A panel filter, 762 mm long, slides into a gas housing and is then raised against a seat above it. Under each long side lies one of these parts, which does the raising when pulled by a screw.

- Lies in a steel trough 21 mm wide inside and 821 mm long; datums are the trough's floor and the end wall where the screw enters
- Above it lies a skid that carries the filter and cannot move lengthwise. Its underside will be cut to match this part
- With the filter down, both together have 27 mm of height, of which the skid needs at least 10
- Lift: 5.5 mm as set, 8 mm at most, equal along the whole filter
- Screw: M6, 10 mm above the floor, reaching 43.9 mm in from the end wall; its head keeps it from being drawn in, but nothing keeps it from backing out
- Load when raised: about 640 N on each part
- Clean dry nitrogen: no grease, no silicone
- 240 a year

A single 1 in 4 slope as long as the filter would be 762 / 4 = 190 mm high, and only 27 mm are available. I split it into five short ramps, 152 mm apart, each rising 9 mm over 36. All five lift alike, so the filter stays level, and the part is only 17 mm high.

The slope of 1 in 4 turns 32 mm of travel into the full 8 mm. One turn of the M6 screw lifts 0.25 mm, fine enough to set a gasket.

The end block has 15 mm of thread. Behind it a window, 33 mm long, lets the screw's tip run free as the wedge is drawn home. With the filter fully down the wedge stands 32 mm from the wall, and 43.9 - 32 = 12 mm of thread still hold. Dry acetal grips on a slope of 1 in 4, so the wedge does not slide back by itself. To lower the filter from its 5.5 mm, the screw is turned back 5.5 x 4 = 22 turns, and its head is then pushed home again.

Acetal slides dry, well enough for the few strokes of a filter change, which matters where grease is banned. The wedge is 15 mm wide and so lies clear of the trough's bent corners.

All ramps are one flat outline, milled from plate. A mould for a part 722 mm long would not pay at 240 a year.

CAD program (FreeCAD, mm):

```python
"""Filter wedge. Its tapped end lies on x = 0, and the screw's tip runs free in the window behind the thread."""

import math

import FreeCAD as App
import Part
from FreeCAD import Vector

CORNER = 3  # radius of the milled inner corners; twice this at the ramps' feet
WEDGE_W = 15
WEDGE_T = 8
RAMPS, RAMP_PITCH, RAMP_H, RAMP_RUN, RAMP_FLAT = 5, 152, 9, 4, 10  # they rise 1 in 4
WEDGE_HEAD = 55
WEDGE_THREAD = 15
WEDGE_WINDOW = (33, 7)
WEDGE_SCREW_H = 10
RAMP_XS = [-WEDGE_HEAD - CORNER - RAMP_FLAT - i * RAMP_PITCH for i in range(RAMPS)]  # their feet, from the wedge's end
RIGHT = Vector(1, 0, 0)
REAR = Vector(0, 1, 0)


def outline(*corners):
    """A polygon; a corner (u, v, r) is rounded, or chamfered where r is negative."""
    points = [Vector(corner[0], 0, corner[1]) for corner in corners]
    bends = []  # where each corner starts and ends, and its edge if it has one
    for i, corner in enumerate(corners):
        p = points[i]
        if len(corner) < 3:
            bends.append((p, p, None))
            continue
        r = abs(corner[2])
        back = (points[i - 1] - p).normalize()
        ahead = (points[(i + 1) % len(points)] - p).normalize()
        if corner[2] < 0:
            start, end = p + back * r, p + ahead * r
            edge = Part.makeLine(start, end)
        else:
            half = back.getAngle(ahead) / 2
            start, end = p + back * (r / math.tan(half)), p + ahead * (r / math.tan(half))
            middle = p + (back + ahead).normalize() * (r / math.sin(half) - r)
            edge = Part.Arc(start, middle, end).toShape()
        bends.append((start, end, edge))
    edges = []
    for i, (start, end, edge) in enumerate(bends):
        edges.append(Part.makeLine(bends[i - 1][1], start))
        if edge:
            edges.append(edge)
    return Part.Face(Part.Wire(edges))


def slot(x, z, length, width):
    """A slot along x with round ends, centred on (x, z)."""
    r = width / 2
    left, right = x - length / 2 + r, x + length / 2 - r
    a, b = Vector(left, 0, z - r), Vector(right, 0, z - r)
    c, d = Vector(right, 0, z + r), Vector(left, 0, z + r)
    return Part.Face(Part.Wire([
        Part.makeLine(a, b),
        Part.Arc(b, Vector(right + r, 0, z), c).toShape(),
        Part.makeLine(c, d),
        Part.Arc(d, Vector(left - r, 0, z), a).toShape(),
    ]))


def extrude_both(face, amount):
    """Extrudes a face on y = 0 by the amount each way."""
    return face.translated(REAR * -amount).extrude(REAR * (2 * amount))


low, high, run, (long, wide) = WEDGE_T, WEDGE_T + RAMP_H, RAMP_H * RAMP_RUN, WEDGE_WINDOW
teeth = [corner for x in RAMP_XS for corner in ((x, low, 2 * CORNER), (x - run, high), (x - run - RAMP_FLAT, high), (x - run - RAMP_FLAT, low, CORNER))]
profile = outline((0, 0, -1), (0, high), (-WEDGE_HEAD, high), (-WEDGE_HEAD, low, CORNER), *teeth[:-1], (teeth[-1][0], 0))
window = slot(-WEDGE_THREAD - long / 2, WEDGE_SCREW_H, long, wide)

wedge = extrude_both(profile, WEDGE_W / 2)
wedge = wedge.cut(extrude_both(window, WEDGE_W / 2))
wedge = wedge.cut(Part.makeCylinder(6 / 2, WEDGE_THREAD + wide, Vector(0, 0, WEDGE_SCREW_H), RIGHT * -1))  # M6

result = wedge
Part.show(result)
```
